A toy robot's arm hangs from a shoulder block that turns on the chest and carries a hinge for the arm. The block comes in two halves; design the front one of the left shoulder.

Millimetres from the hinge's centre: x outward along the swing axis, y back along the hinge, z up.
1. Chest: its face is at x −6.5, with an 8.9 bore through a 3 wall. The chest is split into front and rear through the bore's axis, so a flange can be laid in behind the wall. A rubber ring, 7 inside with 1.2 cord, must hold the swing by friction in that bore.
2. Upper arm: 9.5 wide along y, its sides at x −4.3 and 3.7, with a hinge bore tapering from 4.8 in front to 4.5. It swings out from 10° to 100° and stops there. A second ring, 4.5 inside with 1.2 cord, brakes it at its front face.
3. Rear half: meets this one at y 0; one 2 × 12 screw from behind, on the hinge's axis.
4. A child pulls the arm with 70 N.

Yearly need: 100,000.

Both joints can be moulded into the block, so the arm needs no steel pins. This half, in ABS with 1.3 mm walls, carries the whole hinge pivot, 4.6 mm thick and tapering for the mould. It passes through the arm and 0.6 mm into the rear half, so both ends are held. Under 70 N over a 10.4 mm span it bends at 70 × 10.4/8 = 91 N mm, about 11 MPa. The screw runs up its middle.

The pad round the pivot stands 0.9 mm off the arm, which squeezes the hinge ring's cord by a quarter. Crossed ribs brace the pad.

Half of the swing peg is here too: a 7 mm groove for its ring and an 11 mm flange behind the chest's wall. If its halves slip, a pull at the hinge, square to the split, gives 70 × 7.9/16.4 = 34 MPa, near yield, where the groove is solid. So the peg's 4.4 mm hollow starts at x −10, behind the groove. From −9 it would run 0.6 mm into the groove, and there the same pull would give 70 × 7.9/10.9 = 51 MPa, past ABS's yield of about 40. The sum counts on both halves, so the rear half's designer is asked to start its hollow at −10 too. A 2.2 mm dowel in the peg's root lines up the halves. The slot's ends stop the arm.

The model, in CadQuery:

```python
"""Shoulder front left."""

import math
import cadquery as cq

DRAFT = 1
PIN_DRAFT = 0.8
ARM_WALL, ARM_END_WALL = 1.3, 1.7  # the second at the shoulder, where the peg pulls
PLAY = 0.1
RUNNING = 0.2
RING_ROOM = 0.9
RING_GROOVE, RING_GLAND = 1.7, 0.95  # the swing ring lies, greased, in a groove of the peg, and the chest's bore squeezes its cord by 21 %
SCREW_L = 7
LONG_SCREW_L = 12
PILOT_D = 1.7
PILOT_L = 6.5
LEAD_IN = 0.2
CLEAR_D = 2.2
PILOT_STEP = LONG_SCREW_L - SCREW_L
WELL_TUBE_D = 6.4
BLOCK = ((-1.5, 0, 0), (11, 11, 9, 8.4, 10.6, 10.6), (1.9, 2.6), (3.4, 3.4), (3.2, 3.2), (3.2, 3.2), 0)
BLOCK_BACK = -6.5
PEG_D, PEG_L, PEG_FLANGE_D, PEG_FLANGE_T, PEG_BORE = 7, 3, 11, 1.3, 4.4  # the first in the ring's groove
DOWEL_X, DOWEL_D, DOWEL_L = -7, 2.2, 2.2  # in the peg's root; it clocks the block's halves
ARM_W = 9.5
ARM_INNER = -4.3
ARM_OUTER = 3.7
CHEEK_MARK_D = 7
CHEEK_RIB_T, CHEEK_RIB_SINK = 1, 0.4  # crossed ribs that brace the pivot's boss
HINGE_D = 4.6
PIVOT_SINK = 0.6
HINGE_SCREW = (0, ARM_W / 2 + PIVOT_SINK, 0)
HINGE_RANGE = (10, 100)


def pebble(form, inset=0.0):
    """A sculpted body, lofted along -Y through evenly spaced sections; inset gives the same body so far under its skin."""
    centre, radii, plan, side_fall, front_fall, back_fall, lean = form
    left, right, front, back, down, up = (r - inset for r in radii)

    def level(t):
        return t * (up if t > 0 else down), *((1 - abs(t) ** n[t > 0]) ** (1 / n[t > 0]) for n in (side_fall, front_fall, back_fall))

    levels = [level(math.sin(math.pi / 2 * math.sin(math.pi * (k / 1000 - 0.5)))) for k in range(1, 1000)]
    fine = [v for v in levels if min(v[1:]) > 0.22]
    reach = (1, (left + right) * 0.35, front / 2, back / 2)
    run = [0]
    for a, b in zip(fine, fine[1:]):
        run.append(run[-1] + math.hypot(*(r * (q - p) for r, p, q in zip(reach, a, b))))
    sections = []
    for k in range(25):
        target = run[-1] * k / 24
        z, wide, fore, aft = fine[min(sum(r < target for r in run), len(fine) - 1)]
        points = []
        for j in range(3, 31):
            c, s = math.cos(j * math.tau / 28), math.sin(j * math.tau / 28)
            r = (abs(c) ** plan[s > 0] + abs(s) ** plan[s > 0]) ** (-1 / plan[s > 0])
            y = r * s * (back * aft if s > 0 else front * fore)
            x = r * c * (right if c > 0 else left) * wide - lean * y
            points.append(cq.Vector(centre[0] + x, -centre[2] - z, centre[1] + y))
        edge = cq.Edge.makeSpline(points, periodic=True, parameters=list(range(29)))
        sections.append(cq.Wire.assembleEdges([edge]))
    return cq.Workplane(obj=cq.Solid.makeLoft(sections))


def slab(corners, depth, taper=DRAFT):
    """An outline on the parting plane, drawn out to both sides with draft."""
    return cq.Workplane("XZ").polyline(corners).close().extrude(depth, taper=taper).mirror("XZ", union=True)


def rod(start, way, d, length, taper=0.0):
    """A round boss or pin of diameter d at its start, which widens by its draft."""
    start, way = cq.Vector(*start), cq.Vector(*way)
    if not taper:
        return cq.Workplane(obj=cq.Solid.makeCylinder(d / 2, length, start, way))
    return cq.Workplane(obj=cq.Solid.makeCone(d / 2, d / 2 + length * math.tan(math.radians(taper)), length, start, way))


def turned(workplane, corners):
    """A profile of (radius, height) revolved about the workplane's y axis."""
    return workplane.polyline(corners).close().revolve(360, (0, 0, 0), (0, 1, 0))


def block_body(inset):
    back = BLOCK_BACK + inset * ARM_END_WALL / ARM_WALL
    return pebble(BLOCK, inset).intersect(slab([(back, -15), (15, -15), (15, 15), (back, 15)], 15))


def on_arm(x, z, out):
    """A point of the upper arm, in the shoulder block's x and z, with the arm out by that angle."""
    c, s = math.cos(math.radians(out)), math.sin(math.radians(out))
    return x * c - z * s, x * s + z * c


def swing_peg(root=0.6):
    """A peg that turns in the chest's wall: a land, the groove for its ring, and a flange with a cone for the ring to slide over."""
    land, flange, neck = PEG_D / 2 + RING_GLAND - RUNNING / 2, PEG_FLANGE_D / 2, PEG_L + PLAY
    plane = cq.Plane(origin=(BLOCK_BACK, 0, 0), xDir=(0, 1, 0), normal=(0, 0, 1))
    return turned(cq.Workplane(plane), [
        (0, -root), (land, -root), (land, neck - RING_GROOVE), (PEG_D / 2, neck - RING_GROOVE + 0.03),
        (PEG_D / 2, neck), (flange - 0.25, neck + 0.04), (flange, neck + 0.25),
        (flange, neck + PEG_FLANGE_T - 0.5), (flange - 1.2, neck + PEG_FLANGE_T), (0, neck + PEG_FLANGE_T + 0.1),
    ])


def peg_hollow():
    """It starts behind the ring's groove, where the peg must be solid."""
    return rod((BLOCK_BACK - PEG_L - 0.5, 0, 0), (-1, 0, 0), PEG_BORE, 10)


def dowel():
    r = DOWEL_D / 2
    return turned(
        cq.Workplane("XY", origin=(DOWEL_X, 0, 0)),
        [(0, -0.5), (r, -0.5), (r - 0.03, DOWEL_L - 0.4), (r - 0.35, DOWEL_L), (0, DOWEL_L)],
    )


def hinge_pivot():
    pivot = rod((0, -ARM_W / 2 - 2, 0), (0, 1, 0), HINGE_D + 0.04, ARM_W + 2 + PIVOT_SINK, -PIN_DRAFT)
    return pivot.faces(">Y").edges().chamfer(LEAD_IN)


def hinge_pilot():
    """A clear hole ahead of the pilot gives the mould's pin a stout root."""
    r, clear, depth = PILOT_D / 2, CLEAR_D / 2, PILOT_L + 0.5
    return turned(cq.Workplane("XY", origin=HINGE_SCREW), [
        (0, 0.5), (clear, 0.5), (clear, 0), (clear - 0.05, -PILOT_STEP), (r, -PILOT_STEP - LEAD_IN),
        (r - depth * math.tan(math.radians(PIN_DRAFT)), -PILOT_STEP - depth), (0, -PILOT_STEP - depth),
    ])


def arm_slot():
    """Its ends are the stops of the arm hinge."""
    low, high = HINGE_RANGE
    corners = [on_arm(ARM_INNER, -14, low), (14, -14), on_arm(ARM_OUTER, -14, high), on_arm(ARM_OUTER, -3, high), on_arm(ARM_INNER, -3, low)]
    return slab(corners, ARM_W / 2 + 0.15, PIN_DRAFT)


def block_half(pad):
    beyond = cq.Workplane("XY").box(100, 50, 100, centered=(True, False, True))
    half = (
        block_body(0)
        .union(swing_peg())
        .cut(beyond)
        .cut(block_body(ARM_WALL))
        .cut(peg_hollow())
        .cut(arm_slot())
    )
    room = block_body(ARM_WALL - 0.4)
    half = half.union(rod((0, -pad, 0), (0, -1, 0), WELL_TUBE_D, 8, DRAFT).intersect(room))
    for way in ((1, 0, 0), (0, 0, 1)):
        plane = cq.Plane(origin=(0, -pad - CHEEK_RIB_SINK, 0), xDir=way, normal=(0, -1, 0))
        rib = cq.Workplane(plane).rect(24, CHEEK_RIB_T).extrude(6, taper=-DRAFT)
        half = half.union(rib.intersect(room))
    ring = (
        cq.Workplane("XZ", origin=(0, -8, 0))
        .circle((CHEEK_MARK_D + 0.5) / 2)
        .circle((CHEEK_MARK_D - 0.5) / 2)
        .extrude(4)
    )
    return half.cut(ring.cut(pebble(BLOCK, 0.25)))


def make_shoulder_front_left():
    return (
        block_half(ARM_W / 2 + RING_ROOM)
        .union(hinge_pivot())
        .cut(hinge_pilot())
        .union(dowel())
    )


result = make_shoulder_front_left()
```
